Two battery packs of 0.52 kg, 47 x 139 mm each, rest side by side on this hatch in the belly of a crawler, with their middles 47 mm either side of its centre. It closes an opening 148 mm across and 146 mm long with 3 mm corners, in a floor 4 mm thick, and has to lie flush with it. Above, a cradle overlaps the opening's edge all round and offers M4 threads at ±15.5 mm across and ±66 mm along. Bumps of 5 g are to be expected, and nothing may hang more than 5 mm below the floor. Users remove it on site with one hand tool, indoors and in the dry. Build 100 a year.

The floor's thickness and the flush fit settle the hatch at 4 mm. What is left to choose is material, play and screws.

In a 5 g bump the packs press down with 2 x 0.52 x 9.81 x 5 = 51 N. Half of that acts 31.5 mm outside the screws: 25.5 x 31.5 / (145 x 4² / 6) = 2 MPa. Phenolic laminate bears that easily, it insulates under the packs, and it is routed without tooling.

The hatch measures 147.4 x 145.4 mm, so 0.3 mm is free all round. It goes in from below without careful aligning, and the cradle stops it at the right depth. It is symmetrical both ways, so it fits either way round.

Four plain 4.5 mm holes take button-head screws, all for one key. I don't countersink them: the heads stand 2.2 mm below the floor, within the 5 allowed, and the plate keeps its full thickness under them.

CAD program (build123d, mm):

```python
"""Battery hatch. Lies flush in the floor's opening, against the cradle."""

from build123d import *

CLEAR = {2: 2.4, 3: 3.4, 4: 4.5}
PLATE = 4
SIDES = (-1, 1)
PACK_W = 47
PACK_L = 139
PACK_X = 47
CRADLE_PLAY = 0.5
WELL_W, WELL_L = PACK_W + 2 * CRADLE_PLAY, PACK_L + 2 * CRADLE_PLAY
BAY_W = 2 * PACK_X + WELL_W
OPENING_W, OPENING_L, OPENING_CORNER, HATCH_GAP = BAY_W + 6, WELL_L + 6, 3, 0.3
HATCH_HOLES = [(s * 15.5, e * 66) for s in SIDES for e in SIDES]

with BuildPart() as hatch:
    with BuildSketch():
        RectangleRounded(OPENING_W - 2 * HATCH_GAP, OPENING_L - 2 * HATCH_GAP, OPENING_CORNER)
    extrude(amount=PLATE)
    with Locations(*HATCH_HOLES):
        Hole(CLEAR[4] / 2)

result = hatch.part
```
